A reception robot's shoulder yoke and tablet bracket both stand on this part, which is welded to the top of the column. Coordinates are from the robot's middle, x to its left and y backward.

- Below: a 40 mm square steel tube centred at (0, 21.5), and against its front face the spine, a 3 mm steel plate 48 mm wide, which butts on this part too.
- Above: the yoke, with M5 screws from below at (±98, ±24); the tablet bracket, with M4 screws from below at (±30, -74).
- The cable loom rises in front of the column, within x ±58 and y -50 to -25, and gets a rubber comb.
- The chest leaves x ±145 and y ±100 free.
- Worst load: 150 N down on a hand, 202 mm from the middle. A push on the tablet's top edge adds a tilting moment of 11 N m at its bracket.

Make 60 a year, for indoor use.

The hand's pull comes in through the yoke: 150 N x 202 mm over screws 196 mm apart, plus half the force itself, presses one side down with about 230 N. That side is a cantilever 78 mm long from the tube, so 18 N m. I count only the plate behind the cable opening. At the tube that is 74 mm, which at 4 mm thick gives 90 MPa. Further out, two 36 mm holes leave about 40 mm, and there it is about 100 MPa. S235 takes both easily.

The plate is flat and laser-cut, 240 mm wide and 148 mm deep, narrowing toward front and back. A slot of 130 x 36 mm passes the loom. The 38 mm strip in front of it carries the bracket, whose moment twists it with about 30 MPa.

All screw holes are clearance holes, 5.5 and 4.5 mm, because the threads are in the parts above. There are also a 24 mm hole over the tube and two of 36 mm beside it. The corners are rounded to 8 mm.

The part in OpenSCAD (millimetres):

```openscad
// Top plate.

$fn = 96;

COLUMN = 40;
SPINE_T = 3;
COLUMN_Y = (COLUMN + SPINE_T) / 2;
TOP_T = 4;
BRACKET_SCREWS = [[30, -74], [-30, -74]];
YOKE_SCREWS = [[98, 24], [98, -24], [-98, 24], [-98, -24]];

function both(spots) = [for (spot = spots, way = [1, -1]) [way * spot[0], spot[1]]];

module holes(spots, diameter) {
    for (spot = spots)
        translate(spot)
            circle(d = diameter);
}

module slot(size) {
    hull()
        for (way = [1, -1])
            translate([way * (size[0] - size[1]) / 2, 0])
                circle(d = size[1]);
}

TOP_WAY = [0, -36];
TOP_SLOT = [130, 36];

module outline() {
    offset(r = 8)
        offset(delta = -8)
            polygon([
                [120, -44], [120, 44], [40, 56], [-40, 56],
                [-120, 44], [-120, -44], [-50, -92], [50, -92]
            ]);
}

linear_extrude(height = TOP_T)
    difference() {
        outline();
        translate(TOP_WAY)
            slot(TOP_SLOT);
        holes(YOKE_SCREWS, 5.5);
        holes(BRACKET_SCREWS, 4.5);
        holes([[0, COLUMN_Y]], 24);
        holes(both([[58, 22]]), 36);
    }
```
